- Supports one end of a heated aluminium block above an aluminium deck, and keeps the heat in the block.
- The block's underside is 22 mm above the deck. It runs at up to 90 °C; the deck stays near 25 °C.
- An M4 steel screw passes down through block and support into the deck, and clamps with about 1 kN.
- Around the screw's axis, a removable pan comes within 8 mm on one side, and a wall within 11 mm on the other. At one support a 4 mm heater lead lies on the deck along that wall, its near side 6.7 mm from the axis.
- The heater has 80 W and two such supports.
- Splashes of alcohol and salt solution are possible.
- 480 a year.

An aluminium post here would waste most of the heater's power. With 97 mm² of section and 22 mm of length it would pass 167 × 0.000097 / 0.022 × 65 = 48 W. Bakelite conducts several hundred times less, so the same shape passes under 0.1 W. The steel screw inside then leaks more than the sleeve, roughly 2 W, which the heater can spare.

Bakelite is a thermoset, so it doesn't creep at 90 °C as many plastics would, and the screw stays tight. The clamp load of 1 kN on 97 mm² is 10 MPa, low for it in compression.

The form is a plain sleeve: drilled 4.5 mm for the screw and parted from 12 mm rod at 22 mm. The rod's surface stays as bought. At 12 mm across it leaves 2 mm to the pan, so the pan slides past freely. The lead along the wall has 0.7 mm; a sleeve more than 13.4 mm across would touch it.

The part in build123d (millimetres):

```python
"""Insulator."""

from build123d import *

DECK_Z = 180
DECK_T = 8
DECK_TOP = DECK_Z + DECK_T
INSULATOR_D = 12
HEATER_Z = 210


def turned(*outline):
    """A round piece from its (radius, height) outline."""
    with BuildPart(mode=Mode.PRIVATE) as part:
        with BuildSketch(Plane.XZ):
            Polygon(*outline, align=None)
        revolve(axis=Axis.Z)
    return part.part


CLEAR = {3: 3.4, 4: 4.5, 5: 5.5}
outer = INSULATOR_D
bore = CLEAR[4]
length = HEATER_Z - DECK_TOP

result = turned((bore / 2, 0), (outer / 2, 0), (outer / 2, length), (bore / 2, length))
```
